We need gripper fingers for a teaching robot: two per gripper, 240 a year, the same part on both sides. They pick up 20 mm round bars, lying across the fingers, and 20 mm blocks, up to 1 kg.

Datum: the gripper's mounting face on its centre line, z toward the work, x outward, jaws open.
- Jaw: its outer face is at x 17, 12 mm wide, z 57 to 78, with M3 threads at z 67 and 74. Each jaw closes by 7 mm.
- The gripper's body ends at z 62, and the fingers slide over it.
- Force: 100 N on each finger, 120 N at the highest air pressure.

Students will drive them into things now and then, so they should be cheap to replace and quick to change.

The work is narrower than the jaws, so the finger is cranked inward: it bolts on at x 17 and grips at x 12. The flat faces then close from 24 mm to 10 mm, and the 20 mm block lies well inside that.

For bars, a V 4 mm deep crosses the face at z 105. A 20 mm bar is held after 4.5 of the 7 mm stroke.

The whole shape is one outline, so it is milled from 6061 flat bar, faced to 20 mm and counterbored. Two M3 screws change it.

The foot is 7 mm thick. At the upper screw, 120 N at the very tip, 44 mm away, gives about 48 MPa, even with the counterbore's full width left out. The foot starts at z 63, 1 mm clear of the body. The crank's inside corner has a 3.5 mm radius, which still clears the jaw's end.

The model, in build123d:

```python
"""Finger."""

import math
from dataclasses import dataclass
from build123d import *

LEAD_IN = 0.5
POINT = 140  # drill point
PITCH = {3: 0.5, 4: 0.7, 5: 0.8, 6: 1, 8: 1.25, 10: 1.5, 12: 1.5, 16: 1.5, 25: 1.5, 32: 1.5, 60: 1.5}  # from M12 up: gland and ring nut threads
CLEARANCE = {3: 3.4, 4: 4.5, 5: 5.5, 6: 6.6, 8: 9, 10: 11, 12: 14}
COUNTERBORE = {3: 6.5, 4: 8, 5: 10, 6: 11, 8: 14, 10: 17.5}


@dataclass(frozen=True)
class Holes:
    """Like holes in one face of a piece. "out" points out of their mouths."""

    kind: str  # "clear", "drill", "tap" or "ream"
    size: float
    mouths: tuple
    out: tuple
    depth: float
    through: bool = True
    sink: float = 0  # depth of the counterbore

    @property
    def d(self):
        return CLEARANCE[self.size] if self.kind == "clear" else self.size

    @property
    def drill_d(self):
        if self.kind == "tap":
            return round(self.size - PITCH[self.size], 1)
        return round(self.size) - 0.2 if self.kind == "ream" else self.d

    @property
    def drill_depth(self):
        return self.depth + (2 * PITCH[self.size] if self.kind == "tap" else 1 if self.kind == "ream" else 0)

    def seats(self, place):
        """Where the heads of their screws bear, once the piece stands at its place."""
        return [place * Plane(mouth, z_dir=self.out).location * Pos(0, 0, -self.sink) for mouth in self.mouths]


@dataclass(frozen=True)
class Pattern:
    """Screws or pins of one size. The pieces that they join each take their holes from it, from a mouth's height to an end's."""

    size: float
    spots: tuple

    def holes(self, kind, mouth, end, through=True, sink=0, plane=Plane.XY):
        mouths = tuple(tuple(plane.from_local_coords((x, y, mouth))) for x, y in self.spots)
        return Holes(kind, self.size, mouths, tuple(plane.z_dir * math.copysign(1, mouth - end)), abs(mouth - end), through, sink)

    def clear(self, mouth, end, **more):
        return self.holes("clear", mouth, end, **more)

    def tapped(self, mouth, end, through=False, **more):
        return self.holes("tap", mouth, end, through, **more)

    def reamed(self, mouth, end, through=False, play=0, **more):
        return Pattern(self.size + play, self.spots).holes("ream", mouth, end, through, **more)


def on_grid(size, xs, ys):
    return Pattern(size, tuple((x, y) for x in xs for y in ys))


JAW_LUG = (9, 17)
FINGER_BOLTS = on_grid(3, (0,), (67, 74))
FINGER_WIDTH, FINGER_BACK, FINGER_CORNER, FINGER_VEE, FINGER_CRANK = 20, 24, 3.5, (16, 105), (JAW_LUG[1], 83)
FINGER_OUTLINE = ((JAW_LUG[1], 63), (FINGER_BACK, 63), (FINGER_BACK, 106), (19, 118), (12, 118), (12, 112), FINGER_VEE, (12, 98), (12, FINGER_CRANK[1]), FINGER_CRANK)
FINGER_HOLES = {"jaw": FINGER_BOLTS.clear(FINGER_BACK, JAW_LUG[1], sink=3, plane=Plane.YZ)}


def half_section(corners, lead_in=LEAD_IN):
    """The sketch that a round piece is revolved from, through corners (diameter, z), with a lead-in on each outside edge."""
    points = [Vector(d / 2, z) for d, z in corners]
    triples = list(zip(points[-1:] + points[:-1], points, points[1:] + points[:1]))
    sense = math.copysign(1, sum(b.cross(c).Z for _, b, c in triples))
    outside = [b for a, b, c in triples if b.X > 0 and sense * (b - a).normalized().cross((c - b).normalized()).Z > 0.99
               and min((b - a).length, (c - b).length) > 2 * lead_in]
    with BuildSketch(Plane.XZ) as sketch:
        Polygon(*points[:: int(sense)], align=None)
        if lead_in and outside:
            chamfer([v for v in sketch.vertices() if any((Vector(v) - b).length < 1e-6 for b in outside)], lead_in)
    return sketch.sketch


def drill(*patterns):
    """Cuts holes with their counterbores; blind ones end in the drill's point."""
    for holes in patterns:
        corners = [(0, 0), (COUNTERBORE[holes.size], 0), (COUNTERBORE[holes.size], -holes.sink)] if holes.sink else [(0, 0)]
        corners += [(holes.d, -holes.sink), (holes.d, -holes.depth)]
        if holes.through:
            corners += [(0, -holes.depth)]
        else:
            tip = holes.drill_depth + holes.drill_d / 2 / math.tan(math.radians(POINT / 2))
            corners += [(holes.drill_d, -holes.depth), (holes.drill_d, -holes.drill_depth), (0, -tip)]
        hole = revolve(half_section(dict.fromkeys(corners), 0), Axis.Z, mode=Mode.PRIVATE)
        with Locations([Plane(mouth, z_dir=holes.out).location for mouth in holes.mouths]):
            add(hole, mode=Mode.SUBTRACT)


def finger_outline():
    """Cranked inward, with a V for round work."""
    with BuildSketch(Plane.XZ) as outline:
        Polygon(*FINGER_OUTLINE, align=None)
        fillet([v for v in outline.vertices() if (round(v.X), round(v.Y)) in (FINGER_VEE, FINGER_CRANK)], FINGER_CORNER)
    return outline.sketch


with BuildPart() as finger:
    extrude(finger_outline(), FINGER_WIDTH / 2, both=True)
    drill(*FINGER_HOLES.values())

result = finger.part
```
